The part joins a ball nut to the saddle of a slide and passes on up to 1,020 N of thrust, in both directions. The nut to DIN 69051 has a body of 28 mm diameter, 40 mm long, behind a 10 mm thick flange with six M5 screws on a 38 mm circle, at 0, 45, 135, 180, 225 and 315 degrees from level. It must be free to centre itself on the screw before its flange is tightened. The saddle's flat seat lies 20.5 mm above the screw's axis in a pocket 48.2 mm wide, with four M5 screws from above at 21 and 34 mm behind the flange and 18 mm to each side. Below, the base's floor is 22 mm under the axis. 200 a year.

Thrust acts 20.5 mm below the seat, so the housing wants to tip: 1,020 N × 20.5 mm = 21 N m. Tipping about its rear end loads each of the front pair of saddle screws with about 500 N, which M5 carries easily.

I mill it from aluminium, 40 mm long and as long as the nut's body. At 48 mm wide it is guided by the pocket with 0.1 mm on each side. It reaches 20 mm below the axis, 2 mm clear of the floor.

The bore is 28.5 mm, which leaves the nut 0.25 mm all round to find its place; the flange face then holds it by friction. The six flange threads are 12 mm deep. The upper threads, 10 mm deep, start far enough behind them that the two sets do not meet.

The part in FreeCAD (millimetres):

```python
"""Nut housing."""

import math
import FreeCAD as App
import Part
from FreeCAD import Vector

UP = Vector(0, 0, 1)
FORE = Vector(1, 0, 0)
LEAD_IN = 0.5  # chamfer at bores and spigots
PITCH = {3: 0.5, 4: 0.7, 5: 0.8, 6: 1, 16: 1.5}  # M16 is a fine thread
TAP_RUN_OUT = 2  # pitches of drilled hole under a blind thread


def both(v):
    return (-v, v)


NUT_D = 28
NUT_BODY_L = 40
NUT_FLATS = 40
NUT_CIRCLE = 38
NUT_SCREWS = [(NUT_CIRCLE / 2 * math.cos(math.radians(a)), NUT_CIRCLE / 2 * math.sin(math.radians(a))) for a in (0, 45, 135, 180, 225, 315)]
OIL_HOLE_GAP = 0.5
HOUSING_BORE = NUT_D + 0.5  # the nut centres itself on the screw before its flange is tightened
HOUSING_W, HOUSING_BELOW, HOUSING_ABOVE = 48, 20, NUT_FLATS / 2 + OIL_HOLE_GAP
HOUSING_SCREWS = [(x, y) for x in (-34, -21) for y in both(18)]  # from the nut's flange


def tapped_hole(size, out, mouth, depth):
    """A blind tapped hole, with the drilled core under its thread."""
    thread = Part.makeCylinder(size / 2, depth, mouth, out * -1)
    core = Part.makeCylinder((size - PITCH[size]) / 2, TAP_RUN_OUT * PITCH[size], mouth - out * depth, out * -1)
    return thread.fuse(core)


def bore(x0, x1, d):
    """A bore along X with its lead-in at x1."""
    length = x1 - x0 - LEAD_IN
    wall = Part.makeCylinder(d / 2, length, Vector(x0, 0, 0), FORE)
    lead_in = Part.makeCone(d / 2, d / 2 + LEAD_IN, LEAD_IN, Vector(x0 + length, 0, 0), FORE)
    return wall.fuse(lead_in)


HOUSING_HOLES = [tapped_hole(5, FORE, Vector(0, y, z), 12) for y, z in NUT_SCREWS]
HOUSING_HOLES += [tapped_hole(5, UP, Vector(x, y, HOUSING_ABOVE), 10) for x, y in HOUSING_SCREWS]

part = Part.makeBox(NUT_BODY_L, HOUSING_W, HOUSING_BELOW + HOUSING_ABOVE, Vector(-NUT_BODY_L, -HOUSING_W / 2, -HOUSING_BELOW))
part = part.cut(bore(-NUT_BODY_L, 0, HOUSING_BORE))
for hole in HOUSING_HOLES:
    part = part.cut(hole)

result = part
Part.show(result)
```
